- A small robot's rear rests on one free steel ball; this part passes that weight from the ball to the chassis.
- All heights are from the ball's centre.
- Ball: 20 mm across, rolling any way at about 0.23 m/s.
- Chassis: two M3 posts, 31 mm apart, end at +8.5 mm. The plate they hang from is at +16.5 mm.
- Cup below: its flat flange tops out at +6.5 mm, and its bore there is 20.7 mm across. This part must centre the cup.
- Two M3 screws pass up through the cup and this part into the posts.
- Load: 5 N upward from the ball, at worst.
- Classroom floors, dry, some dust, no lubrication.
- 4,000 are needed each year.

With 5 N and no grease, a plain sliding seat is enough. I mould the part in acetal for its low friction on steel.

The 2 mm flange fills the height between cup and posts, so the screws clamp it solid. A dome over the ball has a 1.6 mm wall and stands 0.8 mm off the ball. Its top is at 12.4 mm, 4.1 mm under the plate.

The ball doesn't touch the dome. It runs on a ring inside, between radii of 4 and 5.2 mm, whose face follows the ball. The ring's projected area is π × (5.2² - 4²) = 35 mm², so the pressure is only 0.14 MPa. Dust has room round the ring.

A spigot 20.4 mm across and 1.2 mm deep centres the cup, with a 0.3 mm chamfer to lead it in. Everything inside opens downward, so the core draws straight out.

The part in OpenSCAD (millimetres):

```openscad
// Caster cap. The ball runs in the ring under its dome; the spigot centres it in the cup.

$fn = 96;

LEAD_IN = 0.3;
M3_HOLE = 3.2;
WHEEL_D = 43;
AXLE_Z = WHEEL_D / 2;
MOTOR_H = 10;
POST_L = 8;
LOW_UNDER = AXLE_Z + MOTOR_H / 2;
BALL_D = 20;
BALL_PLAY = 0.2;
CASTER_PITCH = 31;
CASTER_FLANGE = 2;
CASTER_WALL = 1.6;
DOME_PLAY = 0.8;
CASTER_TOP = LOW_UNDER - POST_L - BALL_D / 2;
RIB = 1.2;
SPIGOT_H = 1.2;
eps = 0.01;

under = CASTER_TOP - CASTER_FLANGE;

module caster_flange() {
    difference() {
        offset(r = -4) offset(delta = 4) {
            hull()
                for (x = [-1, 1] * CASTER_PITCH / 2)
                    translate([x, 0]) circle(d = 9);
            circle(BALL_D / 2 + 3);
        }
        for (x = [-1, 1] * CASTER_PITCH / 2)
            translate([x, 0]) circle(d = M3_HOLE);
    }
}

module dome() {
    r = BALL_D / 2 + DOME_PLAY + CASTER_WALL;
    intersection() {
        sphere(r);
        translate([-r - 1, -r - 1, under]) cube([2 * r + 2, 2 * r + 2, r]);
    }
}

module spigot() {
    r = BALL_D / 2 + BALL_PLAY;
    bottom = under - SPIGOT_H;
    rotate_extrude()
        polygon([
            [r - RIB, bottom],
            [r - LEAD_IN, bottom],
            [r, bottom + LEAD_IN],
            [r, under + eps],
            [r - RIB, under + eps]
        ]);
}

module ball_ring() {
    translate([0, 0, under + CASTER_FLANGE])
        linear_extrude(BALL_D / 2 + DOME_PLAY - CASTER_TOP - 0.4)
            difference() {
                circle(5.2);
                circle(4);
            }
}

difference() {
    union() {
        difference() {
            union() {
                translate([0, 0, under]) linear_extrude(CASTER_FLANGE) caster_flange();
                dome();
            }
            sphere(BALL_D / 2 + DOME_PLAY);
        }
        spigot();
        ball_ring();
    }
    sphere(BALL_D / 2 + 0.02);
}
```
